Each joint motor of a camera gimbal has its driver board in an open cup on top. The cup needs a closure against fingers, grit and stray wires.

- Cup rim: 46 mm outside diameter, flat.
- Three screw posts, 6.8 mm across, are level with the rim and centred 24.7 mm from the middle, 120 degrees apart. M2.5 screws run down through them and hold the whole motor to its joint.
- The board's parts stay within the 3.7 mm between board and rim.
- Plugs leave through the cup's side, so the top needs no openings.
- It is in plain view, and should match dark anodised parts.
- 4,500 a year. A dealer takes it off to reach the board.

The board's parts stay below the rim, so the lid can be a flat sheet with no forming. At 4,500 a year, laser cutting needs no tool. The material is 1 mm aluminium 6061-T6, anodised to match.

The outline follows the cup: a 46 mm disc with three rounded ears of 6.8 mm over the posts, blended with 3.2 mm fillets so that no sharp notch is left at the edge.

Three 2.7 mm holes pass the motor's own M2.5 screws. The lid then needs no fixings of its own, and the screw heads clamp it straight onto the posts. The drawback is that opening the lid also releases the motor's cap, which has to be held in place meanwhile.

CAD program (CadQuery, mm):

```python
"""Motor lid."""

from math import cos, radians, sin
import cadquery as cq

CLEAR_25 = 2.7
CAP_R = 23
CAP_POST_R = 24.7


def polar(r, angle, about=(0, 0)):
    return about[0] + r * cos(radians(angle)), about[1] + r * sin(radians(angle))


CAP_POSTS = [polar(CAP_POST_R, 90 + 120 * k) for k in range(3)]


def motor_flange(thickness, play=0.0):
    posts = cq.Workplane("XY").pushPoints(CAP_POSTS).circle(3.4 + play).extrude(thickness)
    return (
        cq.Workplane("XY")
        .circle(CAP_R + play)
        .extrude(thickness)
        .union(posts)
        .edges("|Z")
        .fillet(3.2 - play)
    )


lid = (
    motor_flange(1)
    .faces(">Z")
    .workplane(origin=(0, 0, 0))
    .pushPoints(CAP_POSTS)
    .hole(CLEAR_25)
)

result = lid
```
